This is the top and front of the cover on a placing head; two flat side plates are joined to it at 33 mm left and right of the middle. Datum: top edge of an upright 6 mm plate, at mid-thickness.

- Fixing: two M3 threads in that edge, 23 mm to each side.
- Two nozzle slides with small motors move up and down in front. They reach 35.5 mm ahead. With the slides raised, the motors lie between 87 and 117 mm below the datum and need air.
- Cables run in from the rear, with their tops 14.4 mm below the datum. They should be covered to 65 mm behind it.
- A bracket begins 129 mm below the datum; the cover must end above it.
- The head accelerates at up to 100 m/s², so low mass matters.
- 300 a year.

Every fast move carries this cover along, so it is only 1 mm steel DC01, laser cut and folded. The side plates are welded on, which makes the thin sheet a stiff box, and the whole is powder coated white. A moulding would be lighter, but 300 a year don't justify the mould.

The top lies directly on the plate's edge and is held by two screws, so it lifts off upward. The front wall's inner face is 39 mm ahead, 3.5 mm clear of the slides. It runs down to 128 mm, 1 mm above the bracket. The upper front fold has a 14 mm inside radius.

Toward the rear the top steps down by 12 mm and ends 70 mm behind the datum, with 2.4 mm left above the cables. Three upright slots, 5 x 28 mm, sit in front of the motors and let air in.

The part in CadQuery (millimetres):

```python
"""Head cover. The brief's datum lies at x = 0, y = -49, z = 86; ahead is -Y and up is +Z."""

import math
import cadquery as cq

CLEAR = {2: 2.4, 2.5: 2.9, 3: 3.4, 4: 4.5, 5: 5.5}
THIN = 1
HEAD_W = 68
PLATE_Y = -46
PLATE_T = 6
HEAD_TOP = 87
COVER_SCREWS = (-23, 23)
COVER_LINE = [(21, 75), (8, 75), (-3, HEAD_TOP), (-89, HEAD_TOP), (-89, -42)]
FRONT_R = 14  # inside radius of the front bend; the others have one thickness

w, front = HEAD_W / 2 - THIN, COVER_LINE[-1][0]
back, foot, crest, corner, end = COVER_LINE

# The inner face of the sheet, one thickness below and behind the line
slope = math.atan2(crest[1] - foot[1], foot[0] - crest[0])
miter = THIN * math.tan(slope / 2)
back_in = (back[0], back[1] - THIN)
foot_in = (foot[0] - miter, foot[1] - THIN)
crest_in = (crest[0] - miter, crest[1] - THIN)
corner_in = (corner[0] + THIN, corner[1] - THIN)
end_in = (end[0] + THIN, end[1])

cover = (
    cq.Workplane("YZ")
    .polyline(COVER_LINE + [end_in, corner_in, crest_in, foot_in, back_in])
    .close()
    .extrude(w, both=True)
)

# Bends: the inside of each one first, then its outside
for (y, z), r in [
    (foot, THIN),
    (foot_in, 2 * THIN),
    (crest_in, THIN),
    (crest, 2 * THIN),
    (corner_in, FRONT_R),
    (corner, FRONT_R + THIN),
]:
    cover = cover.edges("|X").edges(cq.selectors.NearestToPointSelector((0, y, z))).fillet(r)

# Slots in the front
cover = (
    cover.copyWorkplane(cq.Workplane("XZ", origin=(0, front, 0)))
    .pushPoints([(11 * k, -20) for k in (-1, 0, 1)])
    .slot2D(28, 5, 90)
    .cutBlind(-THIN)
)

# Screw holes in the top
result = (
    cover.copyWorkplane(cq.Workplane("XY", origin=(0, PLATE_Y - PLATE_T / 2, HEAD_TOP)))
    .pushPoints([(u, 0) for u in COVER_SCREWS])
    .hole(CLEAR[3], THIN)
)
```
